We need the rod between a servo and a tail control surface on a drone. It stands in the open air, in rain and exhaust residue.

With everything centred, the two ball joints are 103.6 mm apart. Each joint has a shank that ends 20 mm from the ball's centre, with an M3 thread 12 mm deep in its end, and is locked by a nut 2.4 mm high. The surface is centred by screwing the joints in or out. The servo can stall at 5 N m on a 20 mm arm, pushing or pulling. Two go in each aircraft, 600 a year.

With its arm square to the rod, a stalled servo puts 5 / 0.020 = 250 N on it, and pushing is the worse case. An M3 rod has a core of 2.39 mm. Taken as that thin over the full 103.6 mm, it buckles at about 284 N, so it holds even then. Near the ends of travel the arm has less leverage, and a stall can put up to about 400 N on the rod. The plain middle is thicker, but that case is to be tested.

With each end 8 mm deep in its joint, the rod would be 79.6 mm long. I make it 80 mm, so each end sits 8.2 mm deep. That leaves 3.8 mm of the joint's thread for screwing in, and the thread on the rod is 14 mm long, so 3.4 mm of that can be used with the lock nut on.

It stands in the weather, so I cut it from 3 mm stainless 304 bar and thread both ends. Nothing has to be plated, and a coating would only tighten the threads.

The part in build123d (millimetres):

```python
"""Ruddervator pushrod."""

import math
from build123d import *

PANEL_WALL = 1
FIN_WALL = 1.2
WING_Y, WING_Z, DIHEDRAL, WING_SPAN = 168.5, 8, 2.75, 1904
WING_LE, WING_TE = (1445, 1430), (1041, 1131)  # at root and tip
UPPER, LOWER = 1, -1
WEDGE = {UPPER: 0.194, LOWER: 0.072}
AILERON_S = 922
AILERON_CHORD = 87
WING_SERVO = (1260, 1179, 22.5)  # output axis x and s, top of its plate
FIN_Y = 132
FIN_Z = 124.5
FIN_ANGLE = 40
FIN_HINGE_X = 233
FIN_TUBE = 19
FIN_SERVO = (338, 176)
RUDDER_S = 41
RUDDER_T = 21.2
RUDDER_WEDGE = 10.6
KNUCKLE_D = 3.4
HORN_T = 3
HORN_EYE = (-2, 57)
SERVO_FRAME_T = 9
ARM_R = 20
ARM_TOP = 17
ARM_SIDE = (-1, 1)
BALL_UP = 5.5
LINK_L = 20
ROD_IN = 8
CARB_X, CARB_Z, THROTTLE_Y, THROTTLE_TRAVEL, THROTTLE_ROD = 158, 120, -42, 75, 56


def tan(degrees):
    return math.tan(math.radians(degrees))


def between(pair, share):
    return pair[0] + (pair[1] - pair[0]) * share


def wing_edges(s):
    return between(WING_LE, s / WING_SPAN), between(WING_TE, s / WING_SPAN)


def across(place):
    """The same place on the starboard side."""
    plane = Plane(place)
    return Plane(*(Vector(v.X, -v.Y, v.Z) for v in (plane.origin, plane.x_dir, plane.z_dir))).location


def pairs(*places):
    """Each place to port and then to starboard."""
    return [p for place in places for p in (place, across(place))]


OUTBOARD = Rot(-90, 0, 0)
INBOARD = Rot(90, 0, 0)
WING = Pos(0, WING_Y, WING_Z) * Rot(DIHEDRAL, 0, 0)
FIN = Pos(0, FIN_Y, FIN_Z) * Rot(FIN_ANGLE, 0, 0)
SWEEP = math.degrees(math.atan((WING_TE[1] - WING_TE[0]) / WING_SPAN))
WEDGE_ANGLE = {face: math.degrees(math.atan(slope / math.cos(math.radians(SWEEP)))) for face, slope in WEDGE.items()}
TRAILING_EDGE = Pos(wing_edges(AILERON_S)[1], AILERON_S, 0) * Rot(0, 0, -SWEEP)  # in the wing, at the aileron's inner end
AILERON_SKEW = AILERON_CHORD * tan(SWEEP)
AILERON_TOP = AILERON_CHORD * tan(WEDGE_ANGLE[UPPER]) + PANEL_WALL / math.cos(math.radians(WEDGE_ANGLE[UPPER]))
AILERON_WEDGE = WEDGE_ANGLE[UPPER] + WEDGE_ANGLE[LOWER]
AILERON_T = (AILERON_TOP + AILERON_CHORD * tan(WEDGE_ANGLE[LOWER])) * math.cos(math.radians(WEDGE_ANGLE[LOWER])) + PANEL_WALL
FIN_FACE = FIN_TUBE / 2 + FIN_WALL
PIN = Pos(0, 0, KNUCKLE_D / 2)
FIXED_LEAF = [WING * TRAILING_EDGE * Pos(AILERON_CHORD, AILERON_SKEW, AILERON_TOP) * Rot(0, -WEDGE_ANGLE[UPPER], 0), FIN * Pos(FIN_HINGE_X, RUDDER_S, FIN_FACE)]
MOVING_LEAF = [FIXED_LEAF[0], FIXED_LEAF[1] * PIN * Rot(0, -RUDDER_WEDGE / 2, 0) * PIN.inverse()]
FLAP = [MOVING_LEAF[0] * Rot(0, AILERON_WEDGE, 0) * Pos(0, 0, -AILERON_T), MOVING_LEAF[1] * Rot(0, RUDDER_WEDGE, 0) * Pos(0, 0, -RUDDER_T)]
HORN_S = [s + side * ARM_R - BALL_UP - HORN_T / 2 for s, side in zip((WING_SERVO[1] - AILERON_S, FIN_SERVO[1] - RUDDER_S), ARM_SIDE)]
HORN_EYES = [flap * Pos(HORN_EYE[0], s, HORN_EYE[1]) * OUTBOARD for flap, s in zip(FLAP, HORN_S)]
THROTTLE_AXIS = Pos(CARB_X + THROTTLE_ROD, THROTTLE_Y + BALL_UP + ARM_TOP, CARB_Z) * INBOARD
IDLE = Rot(0, 0, 90 - THROTTLE_TRAVEL / 2)
THROTTLE_LEVER = Pos(-THROTTLE_ROD, 0, 0) * THROTTLE_AXIS * IDLE
FLIGHT_SERVOS = [WING * Pos(*WING_SERVO[:2], WING_SERVO[2] + SERVO_FRAME_T), FIN * Pos(*FIN_SERVO, FIN_FACE + SERVO_FRAME_T)]
ARMS = [*pairs(*(servo * Rot(0, 0, 90 * side) for servo, side in zip(FLIGHT_SERVOS, ARM_SIDE))), THROTTLE_AXIS * IDLE]
NEAR_BALLS = [arm * Pos(ARM_R, 0, ARM_TOP + BALL_UP) for arm in ARMS]
FAR_BALLS = [*pairs(*(eye * Pos(0, 0, HORN_T / 2 + BALL_UP) for eye in HORN_EYES)), THROTTLE_LEVER * Pos(ARM_R, 0, ARM_TOP + BALL_UP)]
BALL_CENTRES = [(far.position - near.position).length for near, far in zip(NEAR_BALLS, FAR_BALLS)]
ROD_L = [round(centres - 2 * (LINK_L - ROD_IN)) for centres in BALL_CENTRES]
length = ROD_L[2]

with BuildPart() as rod:
    with BuildSketch(Plane.YZ):
        Circle(1.5)
    extrude(amount=length)

result = rod.part
```
